Design the fixed half of a folding joint. A cargo robot's radio arch stands upright to drive and folds 90° rearward for transport. A disc on the arch turns against this part, one pair on each side.

With the pivot axis as datum:

- The arch's disc is flat, 170 mm across and 4 mm thick, and turns on an M10 bolt.
- An M10 carriage bolt travels with the arch, 65 mm from the axis: straight below it when upright, straight ahead of it when folded. Its neck is 10 mm square and 6 mm long, and a hand lever tightens it.
- The part stops the arch at both ends of its travel, and lets it be clamped there.
- Two 20 mm square tubes carry the part from behind, 45 mm ahead of and behind the axis, 20 mm above it.
- A jolt turns each joint with 66 N m.
- Mud and rain; 400 a year.

One slot does two jobs here: it lets the clamp bolt travel, and its ends stop the arch. The part is a 170 mm disc of 4 mm S235, laser-cut, so it covers the arch's disc fully and gives the clamp a wide flat face.

The slot runs through a quarter circle at 65 mm radius and is 10.6 mm wide, for the bolt's 10 mm square neck. Its ends are cut square, so that the neck lands on a flat and not on two corners. There, 66 N m / 0.065 m = 1,015 N on 10 by 4 mm gives 25 MPa. Each end stops the arch one way only. A jolt the other way is held by the clamp's friction, on both faces of the part: at a coefficient of 0.15 this takes 1,015 N / (2 x 0.15) = 3.4 kN, or some 7 N m on the M10 lever, which a hand can give.

Outside the slot 14.7 mm of rim remains, which ties the disc together past the opening. The pivot hole is 10.3 mm, close on the M10 bolt, to keep the arch from rocking. The clamped faces, one against the arch's disc and the other under the bolt's head along the slot, are left free of paint, which would creep under the clamp, but not bare: S235 rusts in mud and rain, so they get a thin coat of zinc-rich primer.

The part in CadQuery (millimetres):

```python
"""Frame disc, drawn lying flat: the pivot axis is z, x points to the robot's rear and y up."""

import cadquery as cq

THICK = 4
DISC_R = 85
CLAMP_R = 65
ARCH_FOLD = 90
PIVOT_HOLE, NECK_SLOT = 10.3, 10.6

arch = (
    cq.Workplane("XZ")
    .moveTo(CLAMP_R, THICK / 2)
    .rect(NECK_SLOT, THICK)
    .revolve(ARCH_FOLD, (0, 0), (0, 1))
    .rotate((0, 0, 0), (0, 0, 1), 270 - ARCH_FOLD)
)

disc = (
    cq.Workplane("XY")
    .circle(DISC_R)
    .circle(PIVOT_HOLE / 2)
    .extrude(THICK)
    .cut(arch)
    .polarArray(CLAMP_R, 270 - ARCH_FOLD, ARCH_FOLD, 2)
    .rect(NECK_SLOT, 10.1)  # the slot's ends stop the arch
    .cutThruAll()
)

result = disc
```
